- Outer shell of a robotic hand's wrist. It joins the arm adapter to the wrist's top and holds two sockets. Heights count from its foot; +x points to the sockets.
- Adapter below: disc 62.96 mm across, underside at 1.8, top face at 11.4, with M4 threads at height 4.7, at 60, 180 and 300 degrees. A 2 mm dowel stands 2.5 above it at x 0, y 29.2. Four M6 heads, 10 across, may stand 1.8 above it on a 50 mm circle, at 45 degrees to x. The arm's flange, 63 h8, lies under the disc, so the shell's lowest 1.8 goes round it.
- Wrist top above: 69.5 across from height 48 up. Its 62.9 spigot reaches down to 40, with M2 threads at height 44, at 0, 45, 135 and 180 degrees.
- Inside: circuit boards 52 across, which the shell slides over.
- Sockets facing +x: a snap-in jack, body 14.6 × 15.4 × 14, at y 7.5, height 21.15; a power socket at y -8.5, height 21.5, which screws into the shell with an M8 × 0.75 thread.
- Load: 15 N m bending at the foot.
- 100 a year, indoors.

The part is round and joins two round spigots, so I turn it from 6061 and mill only the window and holes. The outside is 69.5 mm, flush with the wrist's top. The bore is 54, which passes the 52 boards.

Both ends are opened to 63 for adapter and spigot, leaving 3.25 mm of wall there and 7.75 between. Both are bored to H8, 0 to +0.046 mm, measured after any anodising. The spigot has only 0.1 mm of play, the adapter 0.04, and the arm's flange may have none, so with a general tolerance of ±0.3 mm the sleeve might not go on. For the same reason I ask the designers of adapter and wrist top to hold their 62.96 and 62.9 to 0 to -0.046 mm. The lower step rests on the adapter. It is scalloped 2.2 deep for the M6 heads and has a 2.1 hole for the dowel, so the sleeve goes on one way only.

The M4 heads sink into 7.8 counterbores and stay inside the outline. That leaves 0.9 mm under each head. The 15 N m makes about 240 N across 63 mm; if one screw takes it all, the bearing stress is 240 / (4 × 0.9) = 67 MPa, which 6061 bears.

The sockets need a flat face, so a window is milled down to x 29.2. The flat leaves 2.2 mm to the bore at its thinnest.

The model, in CadQuery:

```python
"""Wrist sleeve."""

import math
import cadquery as cq

THREAD = {1.6: (0.35, 1.8, 3.3, 1.6), 2: (0.4, 2.4, 4.2, 2), 3: (0.5, 3.4, 6, 3), 4: (0.7, 4.5, 7.8, 2.2), 6: (1, 6.6, 11, 4.2)}  # M4 button head, M6 low head (DIN 7984)
SEAT_LEAD_IN = 0.3
WRIST_D = 69.5
WRIST_EDGE = 0.4
WRIST_BORE = 54
FLANGE_D = 63
FLANGE_PCD = 50
ADAPTER_TOP = 11.4
RADIAL_Z, RADIAL_ANGLES, RADIAL_SEAT = 4.7, (60, 180, 300), 32.4
CLOCK_PIN, CLOCK_AT, BOLT_ROOM = (2, 6), (0, 29.2), (11, 2.2)  # dowel that lets the wrist on one way only; room for the heads of the flange bolts, up to ISO 4762
WRIST_SEAM = 48
SEAM_EDGE = 0.2
SPIGOT_D = 63
SPIGOT_L = 8
SLEEVE_Z, SLEEVE_ANGLES, SLEEVE_SINK = 44, (0, 45, 135, 180), 4.7  # countersunk M2
FOOT_RING, RING_GROOVE = 9.6, (0.5, 0.25)  # seam of the foot ring, which is turned in one with the sleeve
PORT_X, PORT_Z, JACK_TOP, JACK_Y, POWER_AT = 29.2, (12.3, 34), 30, 7.5, (-8.5, 21.5)
JACK_BODY = (14.6, 15.4, 14)
JACK_BEZEL = 16.6
POWER_THREAD = 8
POCKET_R = 2.05  # inside corners of the port window, left by the cutter


def polar(r, degrees):
    return r * math.cos(math.radians(degrees)), r * math.sin(math.radians(degrees))


def seat(r, degrees, z):
    """The place of a radial screw: its z points out of the work."""
    return cq.Workplane(cq.Plane(origin=(*polar(r, degrees), z), normal=(*polar(1, degrees), 0)))


def patch(y, z, depth, radius):
    """A block with rounded corners that stands on the plane of the ports."""
    return (
        cq.Workplane("YZ", origin=(PORT_X, sum(y) / 2, sum(z) / 2))
        .rect(abs(y[1] - y[0]), abs(z[1] - z[0]))
        .extrude(depth)
        .edges("|X")
        .fillet(radius)
    )


JACK_Z = (PORT_Z[0] + JACK_TOP) / 2

wide, deep = RING_GROOVE
outer, bottom_r, top_r, bore_r = WRIST_D / 2, FLANGE_D / 2, SPIGOT_D / 2, WRIST_BORE / 2
spigot_z = WRIST_SEAM - SPIGOT_L - 0.2

sleeve = (
    cq.Workplane("XZ")
    .polyline([
        (bottom_r + SEAT_LEAD_IN, 0),
        (outer - WRIST_EDGE, 0),
        (outer, WRIST_EDGE),
        (outer, FOOT_RING - wide / 2),
        (outer - deep, FOOT_RING - wide / 2),
        (outer - deep, FOOT_RING + wide / 2),
        (outer, FOOT_RING + wide / 2),
        (outer, WRIST_SEAM - SEAM_EDGE),
        (outer - SEAM_EDGE, WRIST_SEAM),
        (top_r + SEAT_LEAD_IN, WRIST_SEAM),
        (top_r, WRIST_SEAM - SEAT_LEAD_IN),
        (top_r, spigot_z),  # bored to H8; takes the wrist top's spigot
        (bore_r, spigot_z),
        (bore_r, ADAPTER_TOP),
        (bottom_r, ADAPTER_TOP),  # bored to H8; takes the adapter, and the arm's 63 h8 flange
        (bottom_r, SEAT_LEAD_IN),
    ])
    .close()
    .revolve(360, (0, 0), (0, 1))
)

shoulder = cq.Workplane("XY", origin=(0, 0, ADAPTER_TOP))
sleeve = sleeve.cut(shoulder.polarArray(FLANGE_PCD / 2, 45, 360, 4).circle(BOLT_ROOM[0] / 2).extrude(BOLT_ROOM[1]))
sleeve = sleeve.cut(shoulder.center(*CLOCK_AT).circle((CLOCK_PIN[0] + 0.1) / 2).extrude(CLOCK_PIN[1] / 2))

# port window
window = patch((-WRIST_D / 2, JACK_Y - JACK_BEZEL / 2), PORT_Z, WRIST_D / 2, POCKET_R).union(
    patch((-JACK_BEZEL, JACK_Y + JACK_BEZEL / 2 + 0.2), (PORT_Z[0], JACK_TOP), WRIST_D / 2, POCKET_R)
)
sleeve = sleeve.cut(window)

jack_w, jack_h = JACK_BODY[0] + 0.1, JACK_BODY[1] + 0.1
sleeve = sleeve.cut(
    patch(
        (JACK_Y - jack_w / 2, JACK_Y + jack_w / 2),
        (JACK_Z - jack_h / 2, JACK_Z + jack_h / 2),
        -JACK_BODY[2],
        1.55,
    )
)
sleeve = sleeve.cut(cq.Workplane("YZ", origin=(PORT_X, *POWER_AT)).circle(POWER_THREAD / 2).extrude(-8))

for a in RADIAL_ANGLES:
    sleeve = sleeve.copyWorkplane(seat(RADIAL_SEAT + 3, a, RADIAL_Z)).cboreHole(THREAD[4][1], THREAD[4][2], 3, 6)
for a in SLEEVE_ANGLES:
    sleeve = sleeve.copyWorkplane(seat(WRIST_D / 2, a, SLEEVE_Z)).cskHole(
        THREAD[2][1], SLEEVE_SINK, 90, (WRIST_D - SPIGOT_D) / 2 + 0.1
    )

result = sleeve
```
